A lift-off hatch over an aeroplane's battery needs two lengthwise ribs under its 0.5 mm wooden skin. Distances are from the firewall's rear face. The deck rises at 28° just ahead of there, then at 19°, 12° and 7° over the next 32, 46 and 47 mm, and ends at 3°. These flats are rounded into one another, which leaves 24° at the firewall's rear face. The firewall is 3 mm thick, and its top bar is 4 mm deep with open space below. Two cross battens, 3 mm square, pass at about 5 and 75 mm, and a rear bar closes the frame at 134 mm. Magnets beside the ribs' rear ends hold the hatch down, and a pull of 12 N, shared by both ribs, frees them. The front must hold without tools or loose parts. Six ribs a year.

The front has to hold by shape alone, so each rib ends in a peg that hooks under the firewall's top bar. The peg is 6 mm long and 4 mm high, and reaches right under the 3 mm bar. Its top lies at 28°, like the deck just ahead of the firewall, so once the magnets let go the hatch slides back and up along that slope.

I laser-cut the rib from 1.5 mm plywood, whose crossed plies keep the short peg from splitting off. The body of the rib is a strip 6 mm high that follows the underside of the skin. Notches 3 mm deep let the battens in flush with its top and leave about half its height below them. The front end stands 0.4 mm clear of the firewall.

CAD program (FreeCAD, mm):

```python
"""Deck hatch rib. Its peg hooks under the firewall's top bar, at the slope of the deck just ahead of it.

The part's origin is the top of the firewall's front face, 3 mm ahead of the rear face: x runs aft, y up.
"""

import math

import FreeCAD as App
import Part
from FreeCAD import Vector

FILM = 0.025  # iron-on polyester of the light grade, 35 g/m2, drawn taut and without wrinkles
PLY = 1.5
THICK_PLY = 3
VENEER = 0.5  # cedar sheeting, as heavy as 1.6 mm balsa
STRINGER = 3  # square cedar sticks
PLAY = 0.16
TOP_SLOPES = (90, 72, 55, 40, 28, 19, 12, 7, 3, -1, -5, -9, -13, -17, -23)
SIDE_NOSE = (0, 118)
SIDE_TOP = (9, 21, 15, 16, 25, 34, 47, 47, 47, 58, 78, 82, 65)  # lengths of the runs, from the nose
FIREWALL_X = 45
BRACE = 4
NOSE_SEAM = (4, 0.7)
DECK_SEAM = (8, 0.35)
DECK_RIB = (55, 6, 182)
PEG = (6, 4)  # of each rib, under the firewall's top bar: length, height
DECK_BATTENS = ((5, 22), (7, 10))  # across the hatch: corner of the loft and slope there
HATCH_GAP = 0.4


def way(degrees):
    return Vector(math.cos(math.radians(degrees)), math.sin(math.radians(degrees)), 0)


def corners():
    """The corners of the top in the side view, from the nose aft."""
    points = [Vector(*SIDE_NOSE, 0)]
    for slope, run in zip(TOP_SLOPES, SIDE_TOP):
        points.append(points[-1] + way(slope) * run)
    return points


CORNERS = corners()


def point(k, slope, depth=0):
    """The point of corner k's radius where the top has this slope, so deep under the outside."""
    before, after = TOP_SLOPES[k - 1], TOP_SLOPES[k]
    half = math.radians(before - after) / 2
    room = min(SIDE_TOP[k - 1], SIDE_TOP[k])
    radius = math.floor((0.9 * room - 0.6) / math.tan(half)) / 2
    centre = CORNERS[k] - way((before + after) / 2 + 90) * (radius / math.cos(half))
    return centre + way(slope + 90) * (radius - depth)


def bend(k, depth):
    """The radius of corner k, so deep under the outside."""
    before, after = TOP_SLOPES[k - 1], TOP_SLOPES[k]
    w = math.cos(math.radians(before - after) / 2)
    p, mid, q = (point(k, slope, depth) for slope in (before, (before + after) / 2, after))
    curve = Part.BezierCurve()
    curve.setPoles([p, (mid * (1 + w) - (p + q) * 0.5) * (1 / w), q])
    curve.setWeight(2, w)
    return curve.toShape()


def height(x, depth=FILM, steps=6):
    """Height of the top at x, along short chords of its radii."""
    points = []
    for k in range(1, len(SIDE_TOP)):
        a, b = TOP_SLOPES[k - 1], TOP_SLOPES[k]
        points += [point(k, a + (b - a) * i / steps, depth) for i in range(steps + 1)]
    p, q = next(pair for pair in zip(points, points[1:]) if pair[1].x >= x)
    return p.y + (q.y - p.y) * (x - p.x) / (q.x - p.x)


FIREWALL_TOP = min(height(x, FILM + VENEER) for x in (FIREWALL_X, FIREWALL_X + THICK_PLY))


def stringer_notch(corner, slope):
    """In the side view, for the stick whose outer face lies under the deck hatch at this corner and slope."""
    width = STRINGER + PLAY
    notch = Part.makeBox(2 * STRINGER, width, PLY, Vector(-STRINGER, -width / 2, 0))
    notch.rotate(Vector(0, 0, 0), Vector(0, 0, 1), slope + 90)
    notch.translate(point(corner, slope, FILM + VENEER))
    return notch


def deck_bow(x0, x1, depth, height):
    """A strip of the side view that follows the deck, so deep under its outside."""
    first, last = NOSE_SEAM[0], DECK_SEAM[0]
    top = []
    for k in range(first, last + 1):
        slope = TOP_SLOPES[k]
        if k > first:
            top.append(bend(k, depth))
        top.append(Part.LineSegment(point(k, slope, depth), point(k + 1, slope, depth)).toShape())
    drop = Vector(0, -height, 0)
    low = [edge.translated(drop) for edge in reversed(top)]
    start, end = point(first, TOP_SLOPES[first], depth), point(last + 1, TOP_SLOPES[last], depth)
    fore = Part.LineSegment(start + drop, start).toShape()
    aft = Part.LineSegment(end, end + drop).toShape()
    strip = Part.Face(Part.Wire([*top, aft, *low, fore])).extrude(Vector(0, 0, PLY))
    return strip.common(Part.makeBox(x1 - x0, 400, 3 * PLY, Vector(x0, 0, -PLY)))


HATCH_FRAME_X = (FIREWALL_X + THICK_PLY + HATCH_GAP, DECK_RIB[2])

back, slope, down = FIREWALL_X + THICK_PLY, way(TOP_SLOPES[NOSE_SEAM[0]]), Vector(0, -PEG[1], 0)
hook = Vector(back, FIREWALL_TOP - BRACE, 0)
tip, root = hook - slope * PEG[0], hook + slope * (HATCH_GAP / slope.x)
outline = Part.makePolygon([tip, tip + down, root + down, root + slope * (4 * PEG[0]), root - down, root, tip])
peg = Part.Face(outline).extrude(Vector(0, 0, PLY))

rib = deck_bow(*HATCH_FRAME_X, FILM + VENEER, DECK_RIB[1]).fuse(peg)
for batten in DECK_BATTENS:
    rib = rib.cut(stringer_notch(*batten))
rib = rib.removeSplitter()

result = rib.translated(Vector(-FIREWALL_X, -FIREWALL_TOP, 0))
Part.show(result)
```
